This cylinder body turns air at 0.45 to 0.6 MPa into a 64 mm stroke: it holds two 45 mm pistons, 26 mm long plus 1.5 mm of bumper at each end, 28 mm either side of the middle, whose 12 mm rods run in 18 x 8 mm bushes and 12 x 2.5 mm rings. Ahead of its shoulder, side plates take it between 65 and 75 mm from the middle, with M5 screws 7 and 20.5 mm ahead and 21 mm up and down, guide rails lie just inside 65 mm, and when open a roller shaft at mid-height, whose 20 mm clips sit past 65 mm on both sides, stands 18 mm ahead and a 110 x 48 mm carrier comes 2.5 mm past the shoulder; behind, a 6 mm lock pin with a 13.9 mm head, lifted by the closing air, enters one bore at 100.7 mm, and a flat cover closes the end. Two R1/8 speed controllers sit on one side, height is limited to 60 mm, the drive's other parts weigh 10.6 of the 15 kg allowed, and 400 are needed a year.

Weight decides the material. The block holds about 0.78 litres of metal: in steel 6.1 kg, which with the other 10.6 kg breaks the 15 kg limit. I mill it from 6061, at 2.1 kg.

Each bore is 93 mm deep: 64 mm of stroke, 26 mm of piston and 3 mm of bumpers. The block is 59 mm high, which leaves at least 6.2 mm of wall above and below the bores.

From each port one straight 4 mm drilling serves both bores, so no cross holes need plugs. The rear drilling opens into the bores themselves. There they widen to 46.6 mm over 13 mm, with a tapered lead-in, so the piston seals go in past the port's edge without being cut.

Four posts, 9.7 x 15 mm and 26 mm long, reach forward into the side plates and take their screws. A pocket 3 mm deep in the front face keeps 0.5 mm clear of the carrier.

The lock pin's guide hole is 6.2 mm, so closing air passes round the 6 mm pin and lifts its head in a 14 mm bore.

The part in FreeCAD (millimetres):

```python
"""Cylinder block."""

import FreeCAD as App
import Part
from FreeCAD import Vector
from math import radians, tan

PITCH = {2.5: 0.45, 3: 0.5, 4: 0.7, 5: 0.8, 6: 1, 8: 1.25, 9.73: 0.907}
LIFT, CAM_TRAVEL = 55, 9  # straight travel of the gate, then the pistons' further travel
STROKE = LIFT + CAM_TRAVEL
PLATE_L = 162
PLATE_Y = 65
NECK_SCREW_X = (141.5, 155)
NECK_SCREW_Z = 21
LAP_DEPTH = 10
NECK_TAP = 12
GUARD_Z = 27
BLOCK_L, BLOCK_W, BLOCK_H = 110, 169, 59
PORT_X, PORT_Z, PORT_D = (8, 103), -13, 9.73  # Rc 1/8, its taper drawn parallel
PORT_TAP, PORT_DRILL = 9, (8.3, 12)
NECK_L, NECK_Y, POST_Y, POST_Z = 26, PLATE_Y + LAP_DEPTH, PLATE_Y + 0.3, 12
HEAD_X, HEAD_POCKET = 3, (120, 53, 10)  # room for the carrier when open
BORE_D, BORE_Y, BORE_X = 45, 28, 17
DUCT_D, DUCT_L, FEED_D, FEED_Z, FEED_L = 4, BLOCK_W / 2 + BORE_Y + 3, 9, -16, 10  # each port feeds both bores
MOUTH_D, MOUTH_L = 46.6, 13  # lets the piston seals pass the port unharmed
MOUTH_LEAD = (MOUTH_D - BORE_D) / 2 / tan(radians(30))
BUSH_D, BUSH_L, GLAND_D, GLAND_W, ROD_CLEAR = 18, 8, 16.3, 3.4, 12.5
COVER_SCREW_Y = (-56, 0, 56)
COVER_SCREW_Z = 23
COVER_TAP = 12
BUMPER_T = 3
BUMPER_SINK = 1.5
PISTON_OPEN = BORE_X + BUMPER_T - BUMPER_SINK + STROKE
COLLAR_X = 21.5
LOCK_NOSE_D = 6
LOCK_BORE = 14
LOCK_FLOOR = 60
LOCK_X = PISTON_OPEN + COLLAR_X - 0.3 - LOCK_NOSE_D / 2
LOCK_GUIDE = LOCK_NOSE_D + 0.2
LOCK_MOUTH_D = 15.2  # lead-in for its seal
LOCK_LEAD = (LOCK_MOUTH_D - LOCK_BORE) / 2 / tan(radians(30))
CAP_SCREW_Z = 11
CAP_TAP = 6.5
X = Vector(1, 0, 0)
Y = Vector(0, 1, 0)
SIDES = (-1, 1)
NECK_SCREWS = [(x, t * NECK_SCREW_Z) for x in NECK_SCREW_X for t in SIDES]
CAP_SCREWS = [(0, t * CAP_SCREW_Z) for t in SIDES]
COVER_SCREWS = [(y, t * COVER_SCREW_Z) for y in COVER_SCREW_Y for t in SIDES]


def box(x, length, width, height):
    """A box from x onwards, centred on the x axis."""
    return Part.makeBox(length, width, height, Vector(x, -width / 2, -height / 2))


def sunk(point, normal, d, depth):
    """A round cutter going in at a point, against the outward normal of the face."""
    return Part.makeCylinder(d / 2, depth, point, normal * -1)


def drilled(point, normal, d, depth):
    tip = Part.makeCone(d / 2, 0, 0.3 * d, point - normal * depth, normal * -1)
    return [sunk(point, normal, d, depth), tip]


def core(size):
    """The tap drill for a thread."""
    return round(size - PITCH[size] + 0.001, 1 if size > 3 else 2)


def core_depth(size, depth):
    return depth + 1.6 * PITCH[size]


def tapped(point, normal, size, depth):
    return [sunk(point, normal, size, depth)] + drilled(point, normal, core(size), core_depth(size, depth))


block = box(0, BLOCK_L, BLOCK_W, BLOCK_H)

# room for rails and roller shaft leaves four posts
posts = box(-NECK_L, NECK_L, 2 * NECK_Y, 2 * GUARD_Z)
posts = posts.cut(box(-NECK_L, NECK_L, 2 * POST_Y, BLOCK_H))
posts = posts.cut(box(-NECK_L, NECK_L, BLOCK_W, 2 * POST_Z))
block = block.fuse(posts).removeSplitter()

pocket_w, pocket_h, pocket_r = HEAD_POCKET
pocket = box(0, HEAD_X, pocket_w, pocket_h)
corners = [e for e in pocket.Edges if abs(e.Length - HEAD_X) < 1e-6]
cutters = [pocket.makeFillet(pocket_r, corners)]

for s in SIDES:
    p = Vector(BLOCK_L, s * BORE_Y, 0)
    cutters += [
        sunk(p, X, BORE_D, BLOCK_L - BORE_X),
        sunk(p, X, MOUTH_D, MOUTH_L),
        Part.makeCone(MOUTH_D / 2, BORE_D / 2, MOUTH_LEAD, p - X * MOUTH_L, X * -1),
    ]
    p = Vector(HEAD_X, s * BORE_Y, 0)
    cutters += [
        sunk(p, X * -1, BUSH_D, BUSH_L),
        sunk(p, X * -1, GLAND_D, BUSH_L + GLAND_W),
        sunk(p, X * -1, ROD_CLEAR, BORE_X - HEAD_X),
    ]

for x in PORT_X:
    p = Vector(x, -BLOCK_W / 2, PORT_Z)
    cutters.append(sunk(p, Y * -1, PORT_D, PORT_TAP))
    cutters += drilled(p, Y * -1, *PORT_DRILL)
    cutters += drilled(p, Y * -1, DUCT_D, DUCT_L)
for s in SIDES:
    cutters.append(sunk(Vector(BORE_X, s * BORE_Y, FEED_Z), X, FEED_D, FEED_L))

p = Vector(LOCK_X, BLOCK_W / 2, 0)
cutters += [
    sunk(p, Y, LOCK_BORE, BLOCK_W / 2 - LOCK_FLOOR),
    sunk(p, Y, LOCK_GUIDE, BLOCK_W / 2 - BORE_Y),
    Part.makeCone(LOCK_MOUTH_D / 2, LOCK_BORE / 2, LOCK_LEAD, p, Y * -1),
]
for _, z in CAP_SCREWS:
    cutters += tapped(Vector(LOCK_X, BLOCK_W / 2, z), Y, 3, CAP_TAP)

for s in SIDES:
    for x, z in NECK_SCREWS:
        cutters += tapped(Vector(x - PLATE_L, s * NECK_Y, z), Y * s, 5, NECK_TAP)
for y, z in COVER_SCREWS:
    cutters += tapped(Vector(BLOCK_L, y, z), X, 5, COVER_TAP)

for cutter in cutters:
    block = block.cut(cutter)

result = block.removeSplitter()
Part.show(result)
```
